- The soft nose of a driverless vehicle. A touch on it must stop the vehicle.
- Datum: the front face of a flat aluminium plate, 1,100 wide, 46 high and 15 thick, at its middle.
- A rubber air tube, 12 mm in diameter, lies along that face at mid-height and runs 572 mm to each side. Squeezing it trips a 4 mbar switch.
- The tube's ends are closed by plugs pushed in from the bumper's flanks; its bore is 9 mm.
- The air line leaves upward, 280 mm left of the middle, from a tee 30 mm long.
- 200 N must trip it anywhere across the wheels, 510 mm to each side.
- Bodywork starts 35 mm above the datum; turning tyres, 100 mm behind it.
- Snow, salt, -20 °C. Ten a year.

A solid foam block would spread a push over the whole plate, and the tube would hardly feel it. So I make a hollow bar: the face is carried by two lips only 7 mm thick, bonded to the plate's upper and lower edges. Between them a rib 16 mm high bears on the tube and keeps it squeezed by 2.5 mm, so that there is no lost travel.

The bar is 60 mm high and 1,180 wide, and its face bows back by 34 mm towards corners of radius 35. Its flanks wrap behind the plate's ends, and the tube runs on into them, because corners are the hardest place to sense. I estimate 25 N in the middle and 110 N on a corner with foam of 0.5 MPa. Stiffer foam needs more, so this is to be tested.

Self-skinning foam rises in a closed mould at low pressure, which a cheap mould stands. Its skin keeps water out. The rib stops short of the tee, and 10 mm slots there pass the air line and drain the hollow. Holes for the plugs are drilled.

CAD program (CadQuery, mm):

```python
"""Front bumper. x points left, y rearward and z up; the datum, the middle of the plate's front face, is at (0, -385, 0)."""

import cadquery as cq

SIDES = (1, -1)  # left, right
BUMPER_H = 60
BUMPER_X = 590
BUMPER_Y = -468
BUMPER_SWEEP = 34
BUMPER_WING = -325
TUBE = 40
BEAM_Y = -350
BUMPER_PLATE_T = 15
BUMPER_PLATE_H = 46
BUMPER_OVERHANG = 40
BUMPER_SWITCH_X = 250
SWITCH_PORT = 30


def both(size):
    return (-size, size)


def block(x, y, z):
    """A box between two values on each axis."""
    size = [b - a for a, b in (x, y, z)]
    return cq.Workplane("XY").box(*size).translate((sum(x) / 2, sum(y) / 2, sum(z) / 2))


BUMPER_BACK, BUMPER_HOLLOW, BUMPER_RIB = BEAM_Y - TUBE / 2 - BUMPER_PLATE_T, 35, 16
SENSING_D = 12
SENSING_BORE = 9
SENSING_SQUEEZE = 2.5
SENSING_END = 18
TUBE_Y = BUMPER_BACK - SENSING_D / 2
TUBE_PORT_X = BUMPER_SWITCH_X + SWITCH_PORT
TEE_L = 30

half = BUMPER_X
wing = BUMPER_WING

plate, back = half - BUMPER_OVERHANG, BUMPER_BACK + BUMPER_PLATE_T
floor, crest = BUMPER_BACK - BUMPER_HOLLOW, BUMPER_BACK - SENSING_D + SENSING_SQUEEZE

foam = (
    cq.Workplane("XY")
    .workplane(offset=-BUMPER_H / 2)
    .moveTo(-half, BUMPER_Y + BUMPER_SWEEP)
    .threePointArc((0, BUMPER_Y), (half, BUMPER_Y + BUMPER_SWEEP))
    .lineTo(half, wing)
    .lineTo(plate + 2, wing)
    .lineTo(plate + 2, BUMPER_BACK)
    .lineTo(-plate - 2, BUMPER_BACK)
    .lineTo(-plate - 2, wing)
    .lineTo(-half, wing)
    .close()
    .extrude(BUMPER_H)
    .edges("|Z")
    .edges("<Y")
    .fillet(35)
)
foam = (
    foam.edges()
    .filter(
        lambda edge: abs(edge.Center().z) > BUMPER_H / 2 - 1
        and edge.Center().y < wing - 1
        and (abs(edge.Center().x) > plate + 3 or edge.Center().y < BUMPER_BACK - 1)
    )
    .fillet(6)
)
foam = (
    foam.union(block(both(plate + 2), (BUMPER_BACK, back), both(BUMPER_H / 2)))
    .cut(block(both(plate + 2), (floor, back), both(BUMPER_PLATE_H / 2)))
    .cut(block(both(half - SENSING_END), (TUBE_Y - SENSING_D, wing), both(BUMPER_RIB / 2)))
)

for start, end in ((-plate, TUBE_PORT_X - TEE_L / 2), (TUBE_PORT_X + TEE_L / 2, plate)):
    rib = (
        cq.Workplane("YZ")
        .workplane(offset=start)
        .polyline(
            [
                (floor, -BUMPER_RIB / 2 - 1),
                (crest, -BUMPER_RIB / 2),
                (crest, BUMPER_RIB / 2),
                (floor, BUMPER_RIB / 2 + 1),
            ]
        )
        .close()
        .extrude(end - start)
        .edges("|X")
        .edges(">Y")
        .fillet(2)
    )
    foam = foam.union(rib)

foam = foam.cut(block((TUBE_PORT_X - 5, TUBE_PORT_X + 5), (BUMPER_BACK - SENSING_D, back), both(BUMPER_H)))

for s in SIDES:
    bore = (
        cq.Workplane("YZ", origin=(s * half, TUBE_Y, 0))
        .circle(SENSING_BORE / 2)
        .extrude(-s * SENSING_END)
    )
    foam = foam.cut(bore)

result = foam
```
